The cargo pod under a drone ends in a blunt face and needs a tail that lets the air close behind it at 30 m/s; 100 a year. It fits over a wooden ring that sticks out 6 mm, 299 mm wide at the top (z −1.9 below the deck), 269 mm at the bottom (z −178.5) and rounded 6 mm at the corners, and may reach 200 mm aft. The drone stands 15° nose-up, so the ground lies only 54 mm under the pod's lower rear edge and comes closer the further aft one goes; the air loads the tail with about 30 N, and it sees rain and salt.

The ground shapes this piece. A flat bottom carried 200 mm aft would come down to 54 − 200 × sin 15° = 2 mm above the pad. So the underside rises by 15°, from 180 mm below the deck at the joint to 128 mm at the end. It runs level with the pad and keeps 54 − 6 × sin 15° = 52 mm.

The top stays nearly flat and the flanks draw in by 15° to a sharp-edged upright face. No section is larger than the one before it, so the shell pulls straight off a raised tool. Even at the mouth there are 3° of draft.

The air does not close fully behind this shape, though. It follows a wall that draws in by about 15°, and to close fully at that angle would take 150 / tan 15° = 560 mm. A tail that runs out to an upright edge within the 200 mm, slowly at first, draws its flanks in by 32° from 44 mm aft, and there the air leaves them, with a wake some 270 mm wide. Its underside is too steep as well: it rises by 18° from 44 mm aft and by 45° at the tip. So flanks and underside draw in at 15° behind the 6 mm lap and stop at a face 302 − 2 × 194 × tan 15° = 198 mm wide at the top and 128 − 22 = 106 mm high. A wake of that size remains. No tail closes it within 200 mm, so the lead engineer must decide whether it will do or the tail may grow longer.

It is vacuum-formed from 5 mm ASA sheet, which stands the weather and takes paint. The sheet stretches from the mouth's 52,000 mm² to about 174,000 mm², so that 5 mm thins to 5 × 52 / 174 = 1.5 mm on average, the shell's wall; a 1.5 mm sheet would end at 0.4 mm. The 30 N are 30 / 52,000 = 0.0006 N/mm² over the mouth. Under that the largest flat, the top with 250 × 194 mm, held along its edges, bows by 0.02 × 0.0006 × 194⁴ / (2,000 × 1.5³) = 2.5 mm and bears 0.4 × 0.0006 × 194² / 1.5² = 4 MPa of the ASA's 40 or so. The shell needs no ribs. With the draft, the mouth leaves 0.1 to 0.4 mm round the ring for adhesive, and the 6 mm lap is its only fixing.

The part in CadQuery (millimetres):

```python
"""Stern fairing."""

import math
import cadquery as cq

SHELL = 1.5
DECK_T = 1.21
POD_TOP = 150
POD_BOTTOM = 135
POD_DEPTH = 180
POD_T = 0.61
BELLY_T = 0.8
FORMER_T = 12
FORMER_R = 6
FAIRING_DRAFT, FAIRING_LAP = 3, SHELL - POD_T
FAIRING_MOUTH = (FORMER_T / 2, POD_TOP + FAIRING_LAP, POD_BOTTOM + FAIRING_LAP, FAIRING_LAP - DECK_T, BELLY_T - FAIRING_LAP - POD_DEPTH, FORMER_R + SHELL)
STERN_ROWS = [FAIRING_MOUTH, (200, 99, 89, -22, -128, 10)]  # flanks and underside draw in by 15 degrees, which the air still follows


def inset(rows, wall, ways):
    """Rows a wall further in. ways: for each size, how it changes, and the size whose slope counts."""
    def slope(k, i):
        a, b = rows[max(k - 1, 0)], rows[min(k + 1, len(rows) - 1)]
        return (b[i] - a[i]) / (b[0] - a[0])
    return [(row[0], *(v + way * wall * math.hypot(1, slope(k, i)) for v, (way, i) in zip(row[1:], ways))) for k, row in enumerate(rows)]


def slab(x0, x1, y0, y1, z0, z1):
    return cq.Workplane("XY").box(x1 - x0, y1 - y0, z1 - z0, centered=False).translate((x0, y0, z0))


def fairing_section(y, upper, lower, top, bottom, radius):
    corners = cq.Wire.makePolygon([cq.Vector(upper, y, top), cq.Vector(-upper, y, top), cq.Vector(-lower, y, bottom), cq.Vector(lower, y, bottom)], close=True)
    face = cq.Face.makeFromWires(corners)
    return face.fillet2D(radius, face.Vertices()).outerWire()


FAIRING_WAYS = [(-1, 1), (-1, 2), (-1, 3), (1, 4), (-1, 3)]


def fairing_body(rows, wall=0.0):
    """A fairing along +y, or the room inside it; both run on past the mouth with their draft."""
    def skirt(back):
        return (rows[0][0] - back, *(v + way * (wall - back * math.tan(math.radians(FAIRING_DRAFT))) for v, (way, _) in zip(rows[0][1:], FAIRING_WAYS)))
    stations = [*inset(rows, wall, FAIRING_WAYS)[:0:-1], skirt(0), skirt(60)]
    return cq.Workplane(obj=cq.Solid.makeLoft([fairing_section(*row) for row in stations], True))


rows = STERN_ROWS

room = fairing_body(rows, SHELL).intersect(slab(-200, 200, -100, rows[-1][0] - SHELL, -300, 100))  # it stops a wall short of the end face
shell = fairing_body(rows).intersect(slab(-200, 200, 0.2, 300, -300, 100)).cut(room)

result = shell
```
